Lower case of a table-top air-pump unit. Datum: middle of the footprint at table level, x lengthwise, z up.
- Lid: 108 x 62 mm, corners R19, seated at z = 42.5. Its four posts, 4.8 across, end at z = 29 at (±41.5, ±22) and take 2.2 x 9.5 screws from below.
- Pump: 24.4 mm motor along x at y = -12.5, z = 18.2, in 2 mm rubber rings at x = -28 and -12. The pump's ends are at x = -36 and 21; from x = -5 on, its head is 27 across.
- Two stacked valves, 15 wide, centred on y = 17.5, x = -3 to 21, lowest face at z = 5.2.
- A clamp bar over both lands at z = 26, with 2.2 x 9.5 screws at x = -12 and 7, y = 5.8.
- An M5 stem leaves the left end at y = 0, z = 27, square to the wall. It screws into an air block inside, whose axis runs across the case at x = -44, z = 27.5.
- A USB-C socket faces the rear at x = 0, z = 38.6. It sits on a tongue of the circuit board, 12 wide with its underside at z = 35.4, which reaches into the rear wall at y = 29.
- Feet are 1.5 thick. The pump draws 4.5 W for 20 minutes.
- 30,000 a year.

Pump, valves and clamp bar are located from the floor, so one ABS moulding carries them all. The walls are 2 mm with 2.5° of draft, because the tub is 41 mm deep. Its rim stays 0.5 mm inside the lid's edge.

Four pillars rise to z = 30. A recess 1 mm deep in each centres a lid post, and the screw heads sink into wells from below, which leaves 2 mm between each head and its lid post. Ties join the pillars to the corners.

Two ribs are hollowed to a 14.2 mm radius, motor plus rubber, and low beds hold the valves sideways. Fins stop pump and valves lengthwise with 0.3 mm of play. Two posts carry the clamp bar.

For the heat there are ten slots in the floor and twelve notches in the rear rim. The notches and the USB opening run out at the rim, so they need no slide; only the 5.4 mm hole in the end wall does.

CAD program (CadQuery, mm):

```python
"""Tub."""

import math
import cadquery as cq

DRAFT, BORE_DRAFT, SHUT_OFF = 1, 0.5, 4
PILOT_D = 1.85
CLEAR_D = 2.5
HEAD_ROOM_D = 5
SCREW_LONG = 9.5
BOSS_D = 4.8
UNIT_L = 108
UNIT_W = 62
UNIT_R = 19
WALL = 2
TUB_DRAFT = 2.5
TUB_EDGE_R = 3
FOOT_H = 1.5
FLOOR_Z = FOOT_H + WALL
RIM_Z = 42.5
RIM_PROUD = 0.5
CASE_SCREWS = [(x, y) for x in (-41.5, 41.5) for y in (-22, 22)]
PILLAR_D, PILLAR_TOP = 7.6, 30
BOARD_Z = 35.4
USB_NOTCH = 12.8
VENT_W, RIM_VENT_H = 1.6, 6  # cooling air enters under motor and coils, and leaves by the rim of the rear wall
FLOOR_VENTS = [*[(x, 0, 18) for x in (29, 33, 37, 41)], *[(x, -12.5, 18) for x in (-24, -20, -16)], *[(x, 17.5, 13) for x in (3, 6, 9)]]  # x, y, length
RIM_VENTS = [side * x for side in (-1, 1) for x in range(12, 33, 4)]
PUMP_Y, PUMP_Z, PUMP_X = -12.5, 18.2, (-36, -5, 21)  # the motor's end, its flange, the head's face
MOTOR_D = 24.4
SLEEVE_T = 2
CRADLE_X = (-28, -12)  # a rubber ring in each; between them the motor is bare
SOLENOID, SOLENOID_Y, SOLENOID_X = (18, 15, 13), 17.5, (-3, 21)  # frame; the tail's root and the head's face
SOLENOID_Z = (PUMP_Z - SOLENOID[2] / 2, PUMP_Z + SOLENOID[2] / 2)
END_PLAY, FIN_L = 0.3, 5  # fins on the floor stop pump and solenoids lengthwise: the face, the way the fin runs from it, its y and top
END_STOPS = [(PUMP_X[0], -1, PUMP_Y - 6.5, 16), *[(PUMP_X[2], 1, PUMP_Y + y, 16) for y in (-6.5, 6.5)], *[(x, side, SOLENOID_Y - 4.5, 28) for x, side in zip(SOLENOID_X, (-1, 1))]]
RETAINER_Y = 5.8
RETAINER_Z = 26
RETAINER_SCREWS = [(x, RETAINER_Y) for x in (-12, 7)]
AIR_X = -44
AIR_Z = 27.5
STEM_D = 5


def turned(points, plane="XY"):
    """A solid of revolution from (along, radius) points: about x, or on plane ZX about z."""
    return cq.Workplane(plane).polyline(points).close().revolve(360, (0, 0, 0), (1, 0, 0))


def airway(d, start, end, slope=0.01):
    """A cored passage along x, which narrows a little from start to end."""
    return turned([(start, 0), (start, d / 2), (end, d / 2 - abs(end - start) * slope), (end, 0)])


def post(d, start, end, taper=DRAFT):
    """A round boss or hole along z, d across at start, which narrows toward end."""
    return turned([(start, 0), (start, d / 2), (end, d / 2 - abs(end - start) * math.tan(math.radians(taper))), (end, 0)], "ZX")


def unit_plan(inset, z):
    return (
        cq.Workplane("XY", origin=(0, 0, z))
        .sketch()
        .rect(UNIT_L - 2 * inset, UNIT_W - 2 * inset)
        .vertices()
        .fillet(UNIT_R - inset)
        .finalize()
    )


def wall_x(z):
    """The outside of the tub's left wall at a height."""
    return -UNIT_L / 2 + RIM_PROUD + (RIM_Z - z) * math.tan(math.radians(TUB_DRAFT))


def tub_body(wall=0.0):
    return (
        unit_plan(RIM_PROUD + wall, RIM_Z)
        .extrude(-(RIM_Z - FOOT_H - wall), taper=TUB_DRAFT)
        .faces("<Z")
        .edges()
        .fillet(TUB_EDGE_R - wall)
    )


def rib(x, span, top):
    """A drafted rib across the tub's floor."""
    return (
        cq.Workplane("XY", origin=(x, sum(span) / 2, FLOOR_Z))
        .rect(1.4, span[1] - span[0])
        .extrude(top - FLOOR_Z, taper=DRAFT)
    )


def corner_tie(x, y):
    return (
        cq.Workplane("XY", origin=(x, y, FLOOR_Z - 0.5))
        .transformed(rotate=(0, 0, math.degrees(math.atan2(y, x * 0.45))))
        .moveTo(3.5, 0)
        .rect(7, 4.4)
        .extrude(PILLAR_TOP - FLOOR_Z - 0.5, taper=0.5)
        .intersect(tub_body(WALL / 2))
    )


def screw_wells():
    return [post(HEAD_ROOM_D + 0.4, FOOT_H, PILLAR_TOP - 3, 0.5).translate((x, y, 0)) for x, y in CASE_SCREWS]


def post_cores():
    return [post(3.8, FOOT_H, RETAINER_Z - SCREW_LONG - 1.5, 2).translate((x, y, 0)) for x, y in RETAINER_SCREWS]


def end_stop(face, side, y, top):
    return (
        cq.Workplane("XY", origin=(face + side * (END_PLAY + FIN_L / 2), y, FLOOR_Z - 0.5))
        .rect(FIN_L, 1.6)
        .extrude(top - FLOOR_Z + 0.5, taper=BORE_DRAFT)
    )


AIR_REACH = (AIR_X - wall_x(AIR_Z) - WALL) * math.cos(math.radians(TUB_DRAFT))  # the air block stands square to the drafted wall
PORTS = [(0, AIR_Z - (AIR_REACH + WALL / 2) * math.sin(math.radians(TUB_DRAFT)), STEM_D + 0.4)]  # y, z, diameter


def port_holes():
    return [airway(d, wall_x(z) - 2, wall_x(z) + WALL + 0.3).translate((0, y, z)) for y, z, d in PORTS]


def rim_notches():
    """The USB socket's notch in the rear wall, and the vents beside it."""
    notches = cq.Workplane("XZ", origin=(0, UNIT_W / 2, 0))
    openings = [(0, USB_NOTCH + 1, RIM_Z - BOARD_Z + 0.2), *[(x, VENT_W + 0.4, RIM_VENT_H) for x in RIM_VENTS]]
    for x, width, depth in openings:
        top = width / 2
        bottom = top - depth * math.tan(math.radians(SHUT_OFF))
        notches = notches.polyline(
            [(x - top, RIM_Z), (x - bottom, RIM_Z - depth), (x + bottom, RIM_Z - depth), (x + top, RIM_Z)]
        ).close()
    return notches.extrude(4)


tub = tub_body().cut(tub_body(WALL))
for x, y in CASE_SCREWS:  # pillars, each tied into its corner
    tub = tub.union(post(PILLAR_D + 0.5, FLOOR_Z - 0.5, PILLAR_TOP, 0.5).translate((x, y, 0)))
    tub = tub.union(corner_tie(x, y))

motor = (
    cq.Workplane("YZ", origin=(0, PUMP_Y, PUMP_Z))
    .circle(MOTOR_D / 2 + SLEEVE_T)
    .extrude(UNIT_L / 2, both=True)
)
for x in CRADLE_X:
    tub = tub.union(rib(x, (PUMP_Y - 10, PUMP_Y + 10), 9).cut(motor))

solenoid = cq.Workplane("XY", origin=(0, SOLENOID_Y, SOLENOID_Z[0])).box(UNIT_L, SOLENOID[1] + 0.5, SOLENOID[2])
for x in (SOLENOID_X[0] + 3, SOLENOID_X[0] + 15):
    tub = tub.union(rib(x, (SOLENOID_Y - 9.2, SOLENOID_Y + 9.6), FLOOR_Z + 4).cut(solenoid))

for stop in END_STOPS:
    tub = tub.union(end_stop(*stop))

for x, y in RETAINER_SCREWS:
    tub = tub.union(post(BOSS_D + 2.2, FLOOR_Z, RETAINER_Z, 2.5).translate((x, y, 0)))
    tub = tub.cut(post(PILOT_D, RETAINER_Z, RETAINER_Z - SCREW_LONG, 0.5).translate((x, y, 0)))

for x, y in CASE_SCREWS:
    tub = tub.cut(post(CLEAR_D, PILLAR_TOP - 3, PILLAR_TOP, 0).translate((x, y, 0)))
    tub = tub.cut(post(BOSS_D + 0.1, PILLAR_TOP, PILLAR_TOP - 1, 0).translate((x, y, 0)))

vents = cq.Workplane("XY", origin=(0, 0, FOOT_H))
for x, y, length in FLOOR_VENTS:
    vents = vents.moveTo(x, y).slot2D(length, VENT_W, 90)
tub = tub.cut(vents.extrude(WALL))

for tool in [*screw_wells(), *post_cores(), *port_holes(), rim_notches()]:
    tub = tub.cut(tool)

result = tub
```
